Air leaves a floor robot's dust bin through a port 30 by 10 mm and enters a fan duct through one of 29.6 by 9.6 mm. The two must seal at 2.2 kPa of suction each time the bin is slid straight in. From the port's centre, the duct's face reaches 17 mm to each side, 10 mm up and 8 mm down; the chassis floor lies 10 mm down. The gap between the faces is 3.4 mm at the centre and widens downward by 1.2°. While latching, the bin goes 0.5 mm deeper. Filtered air inside, dust around it, daily use, 50,000 a year.

The gap isn't parallel and changes by 0.5 mm during latching, so the seal needs a lot of give. I take self-adhesive foam 5 mm thick. Shut, it is squeezed to 3.4 mm, or by a third; while latching it goes to 2.9 mm. The gap's taper over the seal's height is only 0.4 mm, which this squeeze covers.

The opening matches the duct's at 29.6 by 9.6 mm, so no edge stands in the air there. At the bin's port the foam stands in by 0.2 mm all round, which hardly hinders the flow. The band is 5.2 mm wide, about as wide as it is thick, so that it compresses rather than tips over. That makes it 40 by 20 mm outside and just fills the height above the floor.

At the sides the duct's face backs only about 2 mm of the band and the rest overhangs, so the seal is narrowest there. It is die-cut in one stroke and sticks to the duct, so that the bin slides free.

The model, in build123d:

```python
"""Duct gasket, drawn flat: the port's centre lies at x = -92, y = 22, with y up; z runs from the duct's face toward the bin."""

import math
from build123d import *

DRAFT = 0.6
OUTLET_X, OUTLET_Z, GASKET_T = (-107, -77), (17, 27), 5
TOOL = Mode.PRIVATE


def outline(*corners):
    """A polygon; a corner's third number is its radius."""
    turn = sum(a[0] * b[1] - b[0] * a[1] for a, b in zip(corners, corners[1:] + corners[:1]))
    with BuildSketch() as sketch:
        Polygon(*[c[:2] for c in (corners if turn > 0 else corners[::-1])], align=None)
        for x, y, r in [c for c in corners if len(c) > 2 and c[2]]:
            fillet(sketch.vertices().sort_by_distance((x, y, 0))[0], r)
    return sketch.sketch


def rect(x0, y0, x1, y1, r=0, grow=0):
    x0, x1, y0, y1 = min(x0, x1) - grow, max(x0, x1) + grow, min(y0, y1) - grow, max(y0, y1) + grow
    return outline((x0, y0, r), (x1, y0, r), (x1, y1, r), (x0, y1, r))


def pad(sketch, start, end, draft=DRAFT, mode=Mode.ADD, plane=Plane.XY):
    """Extrudes sketches from start to end along the plane's normal; the sides lean in by the draft on the way."""
    way, solids = Vector(0, 0, math.copysign(1, end - start)), []
    for face in [f for s in (sketch if isinstance(sketch, list) else [sketch]) for f in s.faces()]:
        solid = Solid.extrude(Pos(0, 0, start) * face, (0, 0, end - start))
        if draft:
            solid = solid.draft([f for f in solid.faces() if abs(f.normal_at().Z) < 0.5], Plane((0, 0, start), z_dir=way), draft)
        solids.append(plane * solid)
    return Part(solids) if mode == TOOL else add(solids, mode=mode)


def outlet_plan(grow=0):
    return rect(OUTLET_X[0], OUTLET_Z[0], OUTLET_X[1], OUTLET_Z[1], 2 + grow, grow)


with BuildPart() as gasket:
    pad(outlet_plan(GASKET_T) - outlet_plan(-0.2), 0, GASKET_T, 0)

result = gasket.part
```
